- Holds a gearmotor inside a robot's wheel and is the stub axle on which the wheel turns.
- Datum: mid-plane of the arm, z outward along the axle, x towards the motor's lead. A second housing, the same part turned half round about x, stands beyond z = 0.
- Arm: outer face at z = 9, bore 48.4 mm, three M5 threads for each housing on a 33 mm radius, here at 30, 150 and 270° from x, a 5 mm dowel on the same radius, opposite the motor's lead.
- Gearmotor: 42 mm diameter, from z = 3 to 80; front boss 22 × 2 mm; four M4 threads on a 17 mm radius. Its 6.5 mm lead leaves sideways at z = 14, with a plug fitted. A slit square rubber seal, 10 × 10 × 15 mm when free, wraps round the lead.
- Wheel bearings 50 × 65 × 7 at z = 38 and 70; a seal lip for 55 mm at z = 33.5. The wheel hub begins at z = 28.
- 216 N shocked load at z = 69; 8 N m motor torque.
- Mud and water outside; 200 yearly.

Everything round here shares one axis, so I turn it from 6061 bar, with both bearing seats and the gearmotor's pilot in one chucking. Hard anodising gives the seal's lip a surface that lasts.

The bearings' 50 mm and the motor's 42 mm leave little choice: a 43 mm bore and a 3.5 mm wall. Load isn't the problem. At the inner bearing 216 N × 31 mm on 5,560 mm³ makes 1.2 MPa. A 53 mm shoulder stops the inner bearing, and a circlip groove at z = 77 holds the outer one, with 2 mm of wall left under it.

A 76 mm flange, 13 mm thick, takes the three screws. An 8 mm spigot enters the arm and stops 1 mm short of the mid-plane, so each housing comes off alone.

The lead already has its plug, which won't go through a small hole. A 9.5 mm notch open towards the arm lets it be laid in. The arm then shuts the 10 mm seal in the notch and squeezes it round the lead, against mud and water.

CAD program (CadQuery, mm):

```python
"""Motor housing. Holds the gearmotor inside and carries the wheel outside. Two stand back to back, each bolted to the arm by itself."""

import math
import cadquery as cq

CLEAR = {3: 3.4, 4: 4.5, 5: 5.5, 6: 6.6, 8: 9}  # clearance holes
SINK_D = 9  # countersink for ISO 10642 M4
LEAD = 0.5  # lead-in chamfers
SLIP = 0.02
ARM_T = 6
ARM_GAP = 6
ARM_FACE = ARM_GAP / 2 + ARM_T
HOUSING_D, HOUSING_FLANGE, HOUSING_PILOT, HOUSING_BORE, HOUSING_WALL = 76, 22, 48, 43, 5
AXLE_BOLT_R = 33
AXLE_BOLT_ANGLES = (30, 150, 270)
SPIGOT_L = 8
AXLE_DOWEL_D = 5
AXLE_DOWEL_PLAY = 0.3
CABLE_NOTCH = 9.5
SEAL_D = 55
SEAL_CONE = 2.5
ABUTMENT_D = 53
BEARING_D = 50
BEARING_W = 7
BEARING_Z = (38, 70)
CLIP_GROOVE = 47
CLIP_SLOT = 2.15
CLIP_Z = BEARING_Z[1] + BEARING_W
GEAR_FACE = 80
GEAR_BOSS = 22
GEAR_BOLT_R = 17


def polar(radius, angles):
    return [(radius * math.cos(math.radians(a)), radius * math.sin(math.radians(a))) for a in angles]


def section(points):
    """The half section (diameter, height) of a round piece."""
    return cq.Workplane("XZ").polyline([(d / 2, z) for d, z in points]).close()


HOUSING_START, HOUSING_END = ARM_FACE - SPIGOT_L, GEAR_FACE + HOUSING_WALL
HOUSING_FRONT = [(BEARING_D - 2 * LEAD, HOUSING_END), (BEARING_D - SLIP, HOUSING_END - LEAD), (BEARING_D - SLIP, BEARING_Z[0]), (ABUTMENT_D, BEARING_Z[0]), (SEAL_D, BEARING_Z[0] - SEAL_CONE),
                 (SEAL_D, HOUSING_FLANGE), (HOUSING_D - 2 * LEAD, HOUSING_FLANGE), (HOUSING_D, HOUSING_FLANGE - LEAD)]
HOUSING_BACK = [(HOUSING_PILOT - 2 * LEAD, HOUSING_START), (HOUSING_PILOT, HOUSING_START + LEAD), (HOUSING_PILOT, ARM_FACE), (HOUSING_D, ARM_FACE)]
HOUSING_INSIDE = [(HOUSING_BORE + 2 * LEAD, HOUSING_START), (HOUSING_BORE, HOUSING_START + LEAD), (HOUSING_BORE, GEAR_FACE), (GEAR_BOSS + 0.05, GEAR_FACE), (GEAR_BOSS + 0.05, HOUSING_END)]
GEAR_SCREWS = polar(GEAR_BOLT_R, range(45, 360, 90))
AXLE_BOLTS, HOUSING_DOWEL = polar(AXLE_BOLT_R, AXLE_BOLT_ANGLES), (-AXLE_BOLT_R, 0)

housing = section([*HOUSING_FRONT, *HOUSING_BACK[::-1], *HOUSING_INSIDE]).revolve(360, (0, 0, 0), (0, 1, 0))
clip_groove = section([(CLIP_GROOVE, CLIP_Z), (SEAL_D, CLIP_Z), (SEAL_D, CLIP_Z + CLIP_SLOT), (CLIP_GROOVE, CLIP_Z + CLIP_SLOT)]).revolve(360, (0, 0, 0), (0, 1, 0))
housing = housing.cut(clip_groove)
housing = (
    housing.copyWorkplane(cq.Workplane("XY", origin=(0, 0, HOUSING_END)))
    .pushPoints(GEAR_SCREWS)
    .cskHole(CLEAR[4], SINK_D, 90, depth=HOUSING_WALL)
)
for d, points in ((CLEAR[5], AXLE_BOLTS), (AXLE_DOWEL_D + AXLE_DOWEL_PLAY, [HOUSING_DOWEL])):
    housing = (
        housing.copyWorkplane(cq.Workplane("XY", origin=(0, 0, HOUSING_FLANGE)))
        .pushPoints(points)
        .hole(d, depth=HOUSING_FLANGE - ARM_FACE)
    )
cable_notch = cq.Workplane("XY", origin=(0, 0, HOUSING_START)).box(HOUSING_D, CABLE_NOTCH, SPIGOT_L + CABLE_NOTCH, centered=(False, True, False))
housing = housing.cut(cable_notch)  # the motor's lead is laid in, with its plug on

result = housing
```
